The face of a vacuum gripper has to seal on rough aluminium ingots of 7 kg, which may cover only part of it.

It goes under a flat plate, 420 × 130 mm. From the plate 39 small suction valves stick out by 6 mm, each about 9 mm across. They sit in 13 columns and 3 rows at 32 mm pitch, centred on the plate. Each valve serves its own area and shuts when that area is uncovered, so neighbouring areas must not leak into each other.

The vacuum is 0.6 bar. An ingot must never touch a valve. The face wears and is replaced in service, without tools other than a scraper. Overhang up to 5 mm is allowed. We build 500 grippers a year and one face goes on each.

Only something soft follows a rough casting, and it must not let air through its own body. That means closed-cell foam. I cut it from sheet by laser, which makes all 39 openings in one pass.

Each valve gets a round cell of 24 mm. At 0.6 bar a cell holds 0.06 × 452 = 27 N, so three carry a resting ingot and the others are reserve. At 32 mm pitch, 8 mm of foam stays between cells, enough to seal each from the next.

The pad is 20 mm thick. The valves take 6 mm of that, so it can be squeezed a long way before an ingot meets them.

Outside it measures 424 × 126 mm with 6 mm corners, which leaves 8 mm of foam beyond the end cells. It is stuck on, so a worn pad is scraped off and replaced.

CAD program (FreeCAD, mm):

```python
"""Foam pad."""

import FreeCAD as App
import Part
from FreeCAD import Vector


class BODY:
    long = 420
    wide = 130


PAD_THICK = 20


class CELLS:
    along = 13
    across = 3
    pitch = 32
    cell = 24


def cell_places():
    return [
        Vector((i - (CELLS.along - 1) / 2) * CELLS.pitch, (j - (CELLS.across - 1) / 2) * CELLS.pitch, 0)
        for i in range(CELLS.along)
        for j in range(CELLS.across)
    ]


long, wide = BODY.long + 4, BODY.wide - 4
pad = Part.makeBox(long, wide, PAD_THICK, Vector(-long / 2, -wide / 2, 0))
upright = [e for e in pad.Edges if e.BoundBox.ZLength > PAD_THICK / 2]
pad = pad.makeFillet(6, upright)
pad = pad.cut([Part.makeCylinder(CELLS.cell / 2, PAD_THICK, place) for place in cell_places()])

result = pad
Part.show(result)
```
